- Housing of a small air-driven swing clamp: cylinder, arm pivot and roller guide. Heights are from the base, other distances from the cylinder axis.
- Piston: 16 mm, underside 14 to 40 mm high, 6 bar. Below it, a plug with a 17 mm seat and 18 x 1 circlip. Above it, a gland pressed up into 13 mm, against a step at 72.3.
- Arm: 10 mm wide. Pivot 12 ahead, 103.5 high, in two 7 mm press-fit bushes with 8.5 mm heads; 1.24 kN each.
- Two rollers, 9 mm, 7 long, centred 7.6 to each side, rise on the axis from 88.8 to 114.15, where the body stops them within 0.05 mm. There each pushes back with 1.19 kN on a hard insert.
- Brackets, front and rear: key 20 x 2.5 mm, centred 86 high, four M5 on 16 x 10.
- Rear M5 ports at 12 and 69; slots for 6.2 mm switches.
- Width limit 30 mm; 1,500 a year.

One block keeps cylinder, pivot and roller stop in line. 7075-T6 is milled on six sides from bar, honed, then anodised for wear in the cylinder.

At 26 mm wide, the 10.2 mm arm slot leaves two 7.9 mm cheeks for the bushes. The rollers' slot is milled from one side, through the near cheek and blind in the far one, so only one side needs a cover. Its upper end is the stop, cut in one set-up with the pivot bores to hold the 0.05 mm. Round-ended pockets behind it take the hard inserts and spread their load.

The cylinder's bores step down from the base, with a 14° cone before each O-ring seat. The switch slots leave about 2 mm of wall at the plug's seat, which sees under 3 MPa. The bracket seats are milled 20.07 mm high to leave room for the anodising.

The part in CadQuery (millimetres):

```python
"""Body."""

from math import cos, radians, sin, sqrt, tan
import cadquery as cq

edge_break = 0.3
drill_point = 140
pin_play = 0.03  # between a ground pin and its bush or needle cage
ring_lead_angle = 14  # the cones that squeeze the O-rings into their seats
body_h, body_d, body_w = 123, 32, 26
front_x = -18
rear_x = front_x + body_d
side_y = body_w / 2
head_chamfer = 3
seat_top, seat_h, seat_depth = 96, 20, 2.5
seat_play = 0.07  # at the lower shoulder, so that the anodised seat lies in the middle of its 20 +0.1
seat_bottom = seat_top - seat_h - seat_play
seat_z = seat_top - seat_h / 2
mount_d, mount_pitch = 5, 0.8  # M5
mount_across, mount_along = 16, 10
front_thread, rear_thread = 7, 5  # depths of full thread
tap_lead = 1.5 * mount_pitch  # a form E tap goes this much deeper, in a flat-bottomed hole
tap_room = 1.3  # drilled beyond a blind thread
port_d, port_z, port_span = 5, 12, 57  # M5 air ports, ISO 16030; the lower clamps, the upper releases
spot_d, spot_depth = 10, 0.5  # sealing faces of the ports
locator_d, locator_x, locator_depth = 2, 8.5, 4
tee_mouth, tee_w, tee_lip, tee_depth = 5, 6.4, 2, 5.3
tee_exit_d = 6.6
side_tee_x, side_tee_top = -12, 63
rear_tee_y, rear_tee_top = 9, 68.5
bush_play = 0.05  # the press and the m6 pin leave 0.03 to 0.04 of it
bush_d = 7
bush_head_l = 1.5
bush_head_seat = 8.8
cage_bore = 4
roller_d = 9
roller_gap = 0.02  # between a roller and its track
pivot_x, pivot_z = -12, 103.5
crank = 10.5
over_centre = 0.15  # the rod pin rises this far past dead centre and locks the arm
opening = 105
lost_motion = (bush_play + 3 * pin_play) / 2 + roller_gap  # of pivot, knee, rod eye, needles and track
link_spring = 0.06  # what pins, rollers and head give at 8 Nm, at about 13 kN/mm
link_span = -pivot_x + lost_motion + link_spring
rod_pin_rise = crank + over_centre
rod_pin_z = pivot_z + rod_pin_rise
open_knee_x, open_knee_z = pivot_x + crank * sin(radians(opening)), pivot_z + crank * cos(radians(opening))
stroke = rod_pin_z - open_knee_z + sqrt(link_span**2 - open_knee_x**2)
heel_h = 4.5
slot_w = 10.2
cheek_t = side_y - slot_w / 2
lip_z = pivot_z - heel_h - 0.1  # the heel lands here when there is no work under the arm
slot_floor_r, slot_floor_z = 40, 95.5  # behind the lip the floor dips, clear of the arm's root at 110 degrees
head_bore_d, head_bore_z = 16, 93.5
recess_w, recess_depth, recess_z, recess_r = 13.4, 1.8, 77.5, 2.5
guide_y = side_y - recess_depth
guide_w = 9.1  # the rollers' slot, through the near cheek and blind in the far one
guide_top = rod_pin_z - (guide_w - roller_d) / 2  # this end, cut in one set-up with the pivot bores, stops the rollers and sets the lock
guide_overrun = 0.7  # the other end stops them only in a blow that the bumper can't take
guide_bottom = rod_pin_z - stroke - guide_overrun
guide_z = (guide_top + guide_bottom) / 2
guide_l = guide_top - guide_bottom + guide_w
track_w = 6
track_h = 11
track_x, track_z = 5.7, 111.5  # hardened, where the rollers bear when the toggle locks
collar_h, collar_l = 13, 2  # the near track lies on its collar, under the cover
pilot_d = 3  # holes in the plain side: one for a mandrel that holds the far roller, one to drive out the far track
pilots = [(0, rod_pin_z + (cage_bore - pilot_d) / 2), (track_x + 1, track_z)]
cover_l = 43
cover_z = body_h - cover_l / 2
cover_screw_d = 2.5
cover_screw_x, cover_screw_inset = 4.2, 2.7
cover_holes = [(way * cover_screw_x, way * (cover_l / 2 - cover_screw_inset)) for way in (1, -1)]
bore_d = 16
gland_d = 13
gland_step_z = 72.3
gland_mouth_d = 13.8  # wider than the free O-ring
clip_bore, clip_groove_d, clip_groove_w, clip_t = 18, 19, 1.1, 1  # DIN 472, 18 x 1; the O-ring passes its groove untouched
clip_z, clip_mouth = 1.5, 0.5
plug_bore, plug_bore_z, bore_lead_angle = 17, 14.5, 30  # wider than the free piston seal, which goes in past the port's edge
plug_mouth_d = 17.6  # as wide as the free O-ring
plug_flange_t = 1.2
plug_z = clip_z + clip_t  # the air holds the plug on the circlip
plug_play = 0.2  # between its flange and the step, so that the circlip always springs in
plug_step_z = plug_z + plug_flange_t + plug_play
near_face = cq.Plane((0, -side_y, 0), (1, 0, 0), (0, -1, 0))
far_face = cq.Plane((0, side_y, 0), (1, 0, 0), (0, 1, 0))
front_seat = cq.Plane((front_x + seat_depth, 0, seat_z), (0, -1, 0), (-1, 0, 0))
rear_seat = cq.Plane((rear_x - seat_depth, 0, seat_z), (0, 1, 0), (1, 0, 0))
rear_face = cq.Plane((rear_x, 0, 0), (0, 1, 0), (1, 0, 0))
body_outline = [
    (front_x, 0), (rear_x, 0),
    (rear_x, seat_bottom), (rear_x - seat_depth, seat_bottom), (rear_x - seat_depth, seat_top), (rear_x, seat_top),
    (rear_x, body_h - head_chamfer), (rear_x - head_chamfer, body_h),
    (front_x + head_chamfer, body_h), (front_x, body_h - head_chamfer),
    (front_x, seat_top), (front_x + seat_depth, seat_top), (front_x + seat_depth, seat_bottom), (front_x, seat_bottom),
]


def point_length(d, angle=drill_point):
    """Length of a drill's point."""
    return d / 2 / tan(radians(angle / 2))


def cone_length(d0, d1, angle):
    """Length of a lead-in from d0 to d1, at that angle to the axis."""
    return abs(d0 - d1) / 2 / tan(radians(angle))


def drilling(d, depth, core_d=None, core_depth=None, mouth=edge_break, pointed=True):
    """What a chamfered blind hole takes away below z = 0; a thread has a deeper core hole."""
    core_d, core_depth = core_d or d, core_depth or depth
    profile = [(0, 0), (d / 2 + mouth, 0)]
    if mouth:
        profile.append((d / 2, -mouth))
    if core_d < d:
        profile += [(d / 2, -depth), (core_d / 2, -depth)]
    tip = core_depth + (point_length(core_d) if pointed else 0)
    profile += [(core_d / 2, -core_depth), (0, -tip)]
    return cq.Workplane("XZ").polyline(profile).close().revolve(360, (0, 0), (0, 1))


def tapping(d, pitch, depth, **form):
    return drilling(d, depth, d - pitch, depth + tap_room, **form)


def place(tool, plane, points):
    """Copies of a tool at points of a plane."""
    return cq.Workplane(plane).pushPoints(points).eachpoint(lambda loc: tool.val().moved(loc), True)


def tee_slot(top):
    return (
        cq.Workplane("XY")
        .moveTo(0, tee_depth / 2).rect(tee_mouth, tee_depth).extrude(top)
        .moveTo(0, (tee_lip + tee_depth) / 2).rect(tee_w, tee_depth - tee_lip).extrude(top)
        .union(cq.Workplane("XZ").moveTo(0, top).circle(tee_exit_d / 2).extrude(-tee_depth))
    )


side_tee, rear_tee = tee_slot(side_tee_top), tee_slot(rear_tee_top)
bush_seat = drilling(bush_d, cheek_t - bush_head_l, pointed=False)
front_hole, rear_hole = (tapping(mount_d, mount_pitch, depth + tap_lead, pointed=False) for depth in (front_thread, rear_thread))
port = drilling(port_d, rear_x - gland_d / 2 - spot_depth)
locator = drilling(locator_d, locator_depth, mouth=0)
body = (
    cq.Workplane("XZ")
    .polyline(body_outline).close()
    .extrude(side_y, both=True)
    .faces("<Y or >Y").edges().chamfer(edge_break)
)

# Cylinder: circlip groove, plug seat, bore and gland seat, all on one axis, each with its lead-in
plug_lead = cone_length(plug_mouth_d, plug_bore, ring_lead_angle)
bore_lead = cone_length(plug_bore, bore_d, bore_lead_angle)
gland_lead = cone_length(gland_mouth_d, gland_d, ring_lead_angle)
bore_profile = [
    (0, 0), (clip_bore / 2 + clip_mouth, 0), (clip_bore / 2, clip_mouth), (clip_bore / 2, plug_step_z),
    (plug_mouth_d / 2, plug_step_z), (plug_bore / 2, plug_step_z + plug_lead),
    (plug_bore / 2, plug_bore_z), (bore_d / 2, plug_bore_z + bore_lead),
    (bore_d / 2, gland_step_z), (gland_mouth_d / 2, gland_step_z), (gland_d / 2, gland_step_z + gland_lead),
    (gland_d / 2, head_bore_z), (head_bore_d / 2, head_bore_z), (head_bore_d / 2, body_h), (0, body_h),
]
body = body.cut(cq.Workplane("XZ").polyline(bore_profile).close().revolve(360, (0, 0), (0, 1)))
body = body.cut(cq.Workplane("XY", origin=(0, 0, clip_z)).circle(clip_groove_d / 2).extrude(clip_groove_w))

# Pivot bores, counterbored for the bushes' heads
for face, y in ((near_face, pivot_z), (far_face, -pivot_z)):
    body = body.cut(cq.Workplane(face).moveTo(pivot_x, y).circle(bush_head_seat / 2).extrude(-bush_head_l))
    body = body.cut(place(bush_seat, face, [(pivot_x, y, -bush_head_l)]))

# Arm slot
body = body.cut(
    cq.Workplane("XZ")
    .moveTo(front_x, lip_z).rect(body_d, body_h - lip_z, centered=False).extrude(slot_w / 2, both=True)
    .moveTo(0, slot_floor_z + slot_floor_r).circle(slot_floor_r).extrude(slot_w / 2, both=True)
)

# Lead-ins for arm and fork
body = body.cut(
    cq.Workplane("YZ")
    .polyline([
        (-slot_w / 2 - edge_break, body_h), (-slot_w / 2, body_h - edge_break),
        (slot_w / 2, body_h - edge_break), (slot_w / 2 + edge_break, body_h),
    ])
    .close()
    .extrude(body_d, both=True)
)
body = body.cut(
    cq.Workplane(obj=cq.Solid.makeCone(
        head_bore_d / 2, head_bore_d / 2 + edge_break, edge_break, cq.Vector(0, 0, body_h - edge_break)
    ))
)

# Cover recess, open at the top
body = body.cut(
    cq.Workplane(near_face)
    .moveTo(0, recess_z + body_h / 2).rect(recess_w, body_h)
    .extrude(-recess_depth)
    .edges("|Y").fillet(recess_r)
)

# Guide slot and track pockets
body = body.cut(
    cq.Workplane(near_face)
    .moveTo(0, guide_z).slot2D(guide_l, guide_w, 90).extrude(-(side_y + guide_y))
    .moveTo(track_x, track_z).slot2D(track_h, track_w, 90).extrude(-(side_y + guide_y))
)
body = body.cut(
    cq.Workplane(near_face)
    .moveTo(track_x, track_z).slot2D(collar_h, track_w, 90)
    .extrude(-(recess_depth + collar_l))
)
body = body.cut(
    cq.Workplane(far_face)
    .pushPoints([(x, -z) for x, z in pilots]).circle(pilot_d / 2)
    .extrude(-recess_depth)
)
body = body.cut(
    cq.Workplane(near_face)
    .moveTo(0, guide_z).slot2D(guide_l + 2 * edge_break, guide_w + 2 * edge_break, 90)
    .extrude(-(recess_depth + edge_break))
    .faces(">Y").edges().chamfer(edge_break)
)

# Cover screws, tapped through into the head
body = body.cut(
    cq.Workplane(near_face)
    .pushPoints([(x, cover_z + z) for x, z in cover_holes]).circle(cover_screw_d / 2)
    .extrude(-side_y)
)
body = body.cut(place(locator, near_face, [(locator_x, seat_top)]))

# Mounting threads; the upper rear core holes open into the guide slot, and the thread ends short of it
mount_points = [(x, y) for x in (-mount_across / 2, mount_across / 2) for y in (-mount_along / 2, mount_along / 2)]
for seat, hole in ((front_seat, front_hole), (rear_seat, rear_hole)):
    body = body.cut(place(hole, seat, mount_points))

# Air ports
for z in (port_z, port_z + port_span):
    body = body.cut(cq.Workplane(rear_face).moveTo(0, z).circle(spot_d / 2).extrude(-spot_depth))
    body = body.cut(place(port, rear_face, [(0, z, -spot_depth)]))

# Switch slots
body = body.cut(side_tee.translate((side_tee_x, -side_y, 0)))
body = body.cut(side_tee.rotate((0, 0, 0), (0, 0, 1), 180).translate((side_tee_x, side_y, 0)))
for y in (-rear_tee_y, rear_tee_y):
    body = body.cut(rear_tee.rotate((0, 0, 0), (0, 0, 1), 90).translate((rear_x, y, 0)))

result = body
```
